Inside a robot's junction cabinet, 4 kg of switchgear needs a carrier that is fitted out on the bench and then put in as a unit. Positions are from the cabinet's centre, x to the right, y up.

- It goes in through a front opening 550 mm wide and 797 mm high.
- Four M8 standoffs, 20 mm high, stand at x = −245 and 195, y = ±340.
- Gear, each on two M4 screws: terminal rails at (−20, −40) and (−20, −200), 400 mm between screws; power supply (150, 110) and safety relay (−170, 110), 140 mm; breakers (150, 270), 160 mm.
- A 120 mm cable port at (−40, 250) and an earth stud at (30, −330) in the wall behind must stay reachable.
- Gear is replaced with the panel in place.
- Metal feet should be earthed through the panel. The lower terminal rail carries earth terminals, which grip the rail and are wired to the earth stud.
- 40 a year.

Replacing gear with the panel in place settles the fastening: nobody can hold a nut in the 20 mm gap behind it. Ten self-clinching M4 nuts are therefore pressed into 5.4 mm holes, two for each unit.

The panel is laser-cut from 2.3 mm galvanised sheet. Zinc needs no paint, so the metal feet of the gear touch a conducting surface. The panel itself is earthed through the feet of the lower rail, whose earth terminals are wired to the stud.

At 540 × 740 mm it passes the 550 mm opening with 5 mm on each side, straight in, with no tilting of loaded gear. The corners are rounded to 6 mm.

Four 9 mm holes take the M8 screws into the standoffs. A 120 mm hole repeats the cable port. A 100 mm hole centred at (30, −305) uncovers the earth stud. It sits 25 mm above the stud, which leaves room for the lug and its wire to lead upward.

The model, in CadQuery:

```python
"""Mounting panel."""

import cadquery as cq

CLEAR = {3: 3.4, 4: 4.5, 5: 5.5, 6: 6.6, 8: 9, 10: 11, 12: 13.5, 16: 18}
CAB_SCREWS = [(x, y) for x in (-245, 195) for y in (-340, 340)]
CAB_PORT, CAB_PORT_D = (-40, 250), 120  # repeats the cable port in the wall behind
PANEL_W = 540
PANEL_H = 740
PANEL_T = 2.28
RAIL_AT = [(-20, -40), (-20, -200)]
RAIL_SPAN = 400
SUPPLY_AT, RELAY_AT, BREAKER_AT, GEAR_SPAN, BREAKER_SPAN = (150, 110), (-170, 110), (150, 270), 140, 160
CLINCH_HOLE = 5.4  # for the self-clinching nuts M4
EARTH_WINDOW, EARTH_WINDOW_D = (30, -305), 100  # gives access to the earth stud in the wall behind


def pair(at, span):
    return [(at[0] - span / 2, at[1]), (at[0] + span / 2, at[1])]


PANEL_NUTS = [*pair(RAIL_AT[0], RAIL_SPAN), *pair(RAIL_AT[1], RAIL_SPAN), *pair(SUPPLY_AT, GEAR_SPAN), *pair(RELAY_AT, GEAR_SPAN), *pair(BREAKER_AT, BREAKER_SPAN)]

panel = (
    cq.Workplane("XY")
    .rect(PANEL_W, PANEL_H)
    .extrude(PANEL_T)
    .edges("|Z")
    .fillet(6)
    .faces(">Z")
    .workplane(origin=(0, 0, PANEL_T))
    .pushPoints(CAB_SCREWS)
    .hole(CLEAR[8])
    .pushPoints([CAB_PORT])
    .hole(CAB_PORT_D)
    .pushPoints([EARTH_WINDOW])
    .hole(EARTH_WINDOW_D)
    .pushPoints(PANEL_NUTS)
    .hole(CLINCH_HOLE)
)

result = panel
```
